A cabinet door carries a strip of soft foam, 6 mm thick, which needs a narrow raised edge to press into it. Two equal pieces, each one half, make a closed ring on the cabinet's front; that is 600 a year. The front is a flat 1.5 mm steel frame, 470 x 320 mm outside, with a rim 30 mm wide. With the door shut, the foam's backing lies 16.1 mm in front of the frame's face. The foam covers a band from 12 to 24 mm inside the outer edges, square at its outer corners. It should be squeezed by about a third, all the way round. Rain and hose water must stay out.

The height comes first. The foam should shrink from 6 to about 4 mm, and 16.1 less 4 is 12 mm. So I take 12 x 3 mm flat bar in S235 and stand it on edge: the 3 mm edge presses into the foam, and the sides leave room to weld it to the frame.

Each half is a U with two bends, made the easy way across the 3 mm. A complete ring would close on the bender's tools; two halves come off freely and are welded at the middle of the long sides.

The bar's middle runs 17 mm inside the frame's edge, so it has at least 3.5 mm of foam on either side. Corners have a 12 mm radius. There the bar's inner face is 21.6 mm from both edges, still on the foam, which reaches 24 mm.

CAD program (CadQuery, mm):

```python
"""Cabinet lip, one half. The origin is at the middle of the cabinet's front, 6 mm in front of the frame's face."""

import cadquery as cq

CABINET_L = 470
CABINET_H = 320
LIP_BAR = (12, 3)
LIP_IN = 17
LIP_R = 12


def rounded_block(offset):
    """Block out to the lip's centre line plus offset, with its two far corners rounded."""
    return (
        cq.Workplane("XY")
        .box(
            CABINET_L / 2 - LIP_IN + offset,
            CABINET_H - 2 * LIP_IN + 2 * offset,
            LIP_BAR[0],
            centered=(False, True, True),
        )
        .edges("|Z and >X")
        .fillet(LIP_R + offset)
    )


result = rounded_block(LIP_BAR[1] / 2).cut(rounded_block(-LIP_BAR[1] / 2))
```
